The lamp that lights the glass from below stands in the middle of the microscope's welded table. Please design the cross member that carries it; there is one on each side of the lamp, 20 a year.

It spans two side tubes, 80 mm wide and 120 mm high with 9 mm corner radii, whose inner faces are 1,570 mm apart. Take their top faces as z = 0. The lamp's plate is 8 mm thick and lies at z = 0. It has two 6.6 mm holes over this member's centre line, 30 mm either side of mid-span. The saddle passes 16 mm above z = 0, so nothing else may stand up.

Lamp and plate weigh only 3 kg, but a fitter may lean on one member with 500 N. It mustn't sink more than 0.1 mm then.

Sag decides the section. An 80 x 120 x 6 mm tube has a second moment of 4.2 x 10⁶ mm⁴, so 500 N at the middle of 1,570 mm bends it 0.05 mm, even if the ends are taken as free to turn. An 80 mm square tube of the same wall would sink 0.12 mm by the same sum, over the limit.

The 120 mm height also brings the top flush with the side tubes, where the lamp's plate lies. The ends are sawn square and welded. Along top and bottom, the side tubes' corner radii leave a natural groove for the seam.

Two M6 threads, 60 mm apart, are tapped straight into the 6 mm wall. That gives six turns, enough for a 3 kg lamp. A 7 mm vent in the underside lets the air out of the tube once both ends are welded shut. S235 suits the welded frame.

CAD program (FreeCAD, mm):

```python
"""Inner tube, drawn about its own middle: its top face, the brief's z = 0, is at z = 60 here."""

import FreeCAD as App
import Part
from FreeCAD import Vector

UP = Vector(0, 0, 1)
DOWN = Vector(0, 0, -1)
LEAD_IN = 0.5
VENT = 7  # lets the air out of a tube that is welded shut
TABLE_X = 865
TABLE_TUBE = (80, 120, 6, 9)
TUBE_W, TUBE_H = TABLE_TUBE[:2]
LONG_L = 2 * (TABLE_X - TUBE_W)
LIGHT_SCREWS = 60


def span(size, middle=0):
    return middle - size / 2, middle + size / 2


def drilled(shape, places, way, diameter, depth):
    """Holes from places on a face that looks that way."""
    return shape.cut([Part.makeCylinder(diameter / 2, depth, point, -way) for point in places])


def bored(shape, places, way, diameter, depth):
    """A hole with a chamfered mouth."""
    shape = drilled(shape, places, way, diameter, depth)
    return shape.cut([Part.makeCone(diameter / 2 + LEAD_IN, diameter / 2, LEAD_IN, point, -way) for point in places])


def rounded_bar(width, height, radius, x0, x1):
    bar = Part.makeBox(x1 - x0, width, height, Vector(x0, -width / 2, -height / 2))
    along_x = [e for e in bar.Edges if abs(e.Vertexes[0].X - e.Vertexes[-1].X) > 1e-6]
    return bar.makeFillet(radius, along_x)


def tube(section, x0, x1):
    """Hollow section along x."""
    width, height, wall, radius = section
    outside = rounded_bar(width, height, radius, x0, x1)
    inside = rounded_bar(width - 2 * wall, height - 2 * wall, radius - wall, x0 - width, x1 + width)
    return outside.cut(inside)


part = tube(TABLE_TUBE, *span(LONG_L))
part = bored(part, [Vector(0, 0, -TUBE_H / 2)], DOWN, VENT, TABLE_TUBE[2])
part = drilled(part, [Vector(x, 0, TUBE_H / 2) for x in span(LIGHT_SCREWS)], UP, 6, TABLE_TUBE[2])

result = part
Part.show(result)
```
